- The rearmost support of a pickup ladder rack. Ladders and lumber lie across it, and it ties the two sides together.
- Datum: the middle of the bar; y across the truck, z up.
- At each end it meets a round sleeve, 57 mm outside, whose axis runs fore and aft at y = ±656, z = 0.
- A 4 mm upright plate touches its front face at each end, from 496 to 572 mm off the middle. The plates' plane lies 24 mm ahead of the bar's axis.
- Cargo: 1,340 N spread along it, with the overload factor included.
- Sway of the truck: 300 Nm through each plate, in the upright plane across the truck.
- Rain and road salt get everywhere.
- 5,000 a year.

Sway is the heavier load here. A 48 × 1.6 tube in S355 has a section modulus of 2,618 mm³, so 300 Nm gives 115 MPa. The cargo gives 1,340 × 1,312 / 8 / 2,618 = 84 MPa at mid-span. Even added together they stay well under 355. The 24 mm radius also brings the bar's front face to the plates.

The tube is sawn to 1,278 mm and each end is coped to the sleeve's 28.5 mm radius, for a close weld all round. A full cope would run out to a feather edge 15 mm from the sleeve's axis. Sawing the tube off at 17 mm leaves a blunt tip that won't burn away.

The sleeves close both ends, so a 4 mm hole underneath at the middle drains the tube. It is powder coated after welding.

CAD program (CadQuery, mm):

```python
"""Rear crossbar."""

import cadquery as cq

TUBE_D, TUBE_WALL = 48, 1.6
TUBE_R = TUBE_D / 2
VENT_D = 4  # lets air and water out of closed tubes
WIDTH = 1312  # between the sleeves' axes
COPE_TIP = 17
SLEEVE_D = 57
BAR_ENDS = (COPE_TIP - WIDTH / 2, WIDTH / 2 - COPE_TIP)


def straight(d, wall, start, end, plane="YZ"):
    return (
        cq.Workplane(plane)
        .workplane(offset=start)
        .circle(d / 2)
        .circle(d / 2 - wall)
        .extrude(end - start)
    )


sleeves = (
    cq.Workplane("YZ")
    .rarray(WIDTH, 1, 2, 1)
    .circle(SLEEVE_D / 2)
    .extrude(TUBE_D, both=True)
)
vent = (
    cq.Workplane("XY", origin=(0, 0, -TUBE_R))
    .circle(VENT_D / 2)
    .extrude(2 * TUBE_WALL)
)

bar = straight(TUBE_D, TUBE_WALL, *BAR_ENDS, "XZ").cut(sleeves).cut(vent)

result = bar
```
